- Swings a small plastic handle open once its catch lets go, and keeps it open while the tray is pushed into the rack.
- Datum: the handle's pivot axis.
- Sits round a 1.5 mm steel pin, in a chamber 2 mm high and 1.4 mm in radius.
- Fixed side: a flat face 1.4 mm behind the axis.
- Moving side: a flat face on the handle, 1.4 mm in front of the axis and parallel to the fixed face when shut. It turns 42° away as the handle opens.
- Both faces can be reached up to 6 mm from the axis.
- The handle weighs under 2 g. Some push must remain at 42°.
- It stays shut for months at up to 65 °C.
- 20,000 a year.

A torsion spring round the pin uses the only room there is. It is coiled from 0.3 mm spring stainless 301 on a mean diameter of 2.1 mm, an index of 7.

With the handle open it has about 4.4 turns, 1.74 mm high over the wire, inside the 2 mm chamber. Shutting winds it tighter, which shrinks the bore from 1.8 to about 1.75 mm, still clear of the pin.

Each leg is 5.5 mm long and leans about 2°, so that its tip meets its flat face. The spring is wound with 12° of preload at the open stop, which makes 54° when shut. The legs bend too, and count as 2 x 5.5 / (3π x 2.1) = 0.56 turn, which with the coil's 4.37 makes 4.93. The rate is 193,000 x 0.3⁴ / (64 x 2.1 x 4.93) = 2.4 N mm per radian, so it pushes with about 0.5 N mm open and 2.2 N mm shut. The shut stress is 32 x 2.2 / (π x 0.3³) = 830 MPa, which hard-drawn wire can hold.

The part in build123d (millimetres):

```python
"""Lever spring, drawn as it sits with the handle open. It is coiled with its moving leg 12 degrees further open than this."""

from math import asin, atan, degrees, hypot
from build123d import *

PIVOT_Y = 5.3
DECK_Y = 3.9
LEVER_OPEN = 42
SPINE_V = 1.4
WIRE = 0.3
COIL_R = 1.05
COIL_PITCH = 0.33
COILS = 4
LEG = 5.5


def leg_tilt(reach):
    """How far a leg of the spring leans, for its tip to touch a face this far from the pivot."""
    return degrees(asin((reach - WIRE / 2) / hypot(LEG, COIL_R)) - atan(COIL_R / LEG))


def spring_path():
    """Fixed leg, left-hand coil, moving leg; and the angle through which the coil turns."""
    start = -90 - leg_tilt(PIVOT_Y - DECK_Y)
    turn = 360 * (COILS + 1) + start - 90 - LEVER_OPEN - leg_tilt(SPINE_V)
    coil = Helix(COIL_PITCH, COIL_PITCH * turn / 360, COIL_R, lefthand=True).rotate(Axis.Z, start)
    first, last = (LEG * Vector((coil % end).X, (coil % end).Y).normalized() for end in (0, 1))
    return [Line(coil @ 0 - first, coil @ 0), coil.edge(), Line(coil @ 1, coil @ 1 + last)], turn


edges, _ = spring_path()
with BuildPart() as spring:
    for edge in edges:
        with BuildSketch(Plane(edge @ 0, z_dir=edge % 0)):
            Circle(WIRE / 2)
        sweep(path=edge, is_frenet=True)

result = spring.part
```
